Please design the baffle for a small hydraulic tank. It should keep returning oil from running straight into the pump's suction strainer.

The tank is welded from mild steel sheet and measures 314 x 376 mm inside. Datum is the middle of its floor, with x along the 314 mm and y along the 376 mm. The return pipe, 10 mm in diameter, ends at x -45, y -125, 20 mm above the floor. The strainer, 30 mm in diameter, hangs at x 45, y -32, from 12 to 80 mm above the floor. The baffle stands across the tank at y -80, from end wall to end wall. A rim under the lid begins 148 mm above the floor.

The tank holds 15 litres of mineral oil, and the pump draws 4 l/min. The only drain is in the end wall at x 157, on the strainer's side, and must empty both sides. Quantity: 60 a year.

A flat sheet across the tank is enough, because it carries no load beyond slow oil. It is laser cut from 2 mm S235 and welded in. It stays bare: the oil protects it, and there is no paint to flake off toward the strainer.

The sheet is 314 mm long and reaches 108 mm above the floor. Its lower passage is a notch 50 mm wide and 38 mm high at the floor, at the drain end. Oil that takes this way from the return at x -45 first runs about 150 mm along the baffle, then turns back to the strainer. At 4 l/min it moves through the notch at 67 cm³/s / 19 cm² = 3.5 cm/s at most.

Fifteen litres stand 127 mm deep, so a full tank also has 19 mm of oil over the top edge. When the level is lower, the notch still feeds the strainer and lets the return side drain. A 12 mm corner cut at the other end is a second low passage.

The model, in build123d:

```python
"""Tank baffle, drawn flat: x is that of the tank, y points up from the underside of its 2 mm floor, and z = 0 is the middle of the sheet."""

from math import acos, sin, tan
from build123d import *

SHEET = 2
TANK_L = 320


def span(size):
    return tuple(sorted(size)) if isinstance(size, tuple) else (-size / 2, size / 2)


def across(axis, size):
    """The sketch plane at the start of a span, for Y at its end, and the span's length."""
    low, high = span(size)
    return {"X": Plane.YZ.offset(low), "Y": Plane.XZ.offset(-high), "Z": Plane.XY.offset(low)}[axis], high - low


def outline(points, plane=Plane.XY):
    """A closed sketch through (u, v) or (u, v, corner radius)."""
    turns = []
    for before, at, after in zip(points[-1:] + points[:-1], points, points[1:] + points[:1]):
        p, r = Vector(*at[:2]), at[2] if len(at) > 2 else 0
        a, b = (Vector(*before[:2]) - p).normalized(), (Vector(*after[:2]) - p).normalized()
        half = acos(max(-1, min(1, a.dot(b)))) / 2
        turns.append([p + a * (r / tan(half)), p + (a + b).normalized() * (r / sin(half) - r), p + b * (r / tan(half))] if r else [p])
    with BuildSketch(plane) as sketch:
        with BuildLine():
            for turn, following in zip(turns, turns[1:] + turns[:1]):
                if len(turn) == 3:
                    ThreePointArc(*turn)
                if (following[0] - turn[-1]).length > 1e-6:
                    Line(turn[-1], following[0])
        make_face()
    return sketch.sketch


def plate(points, size, axis="Z", mode=Mode.ADD):
    plane, length = across(axis, size)
    extrude(outline(points, plane), length, dir=plane.z_dir, mode=mode)


half = TANK_L / 2 - 3
with BuildPart() as p:
    plate([(12 - half, SHEET), (half - 50, SHEET), (half - 50, 40, 10), (half, 40), (half, 110), (-half, 110), (-half, 14)], SHEET)

result = p.part
```
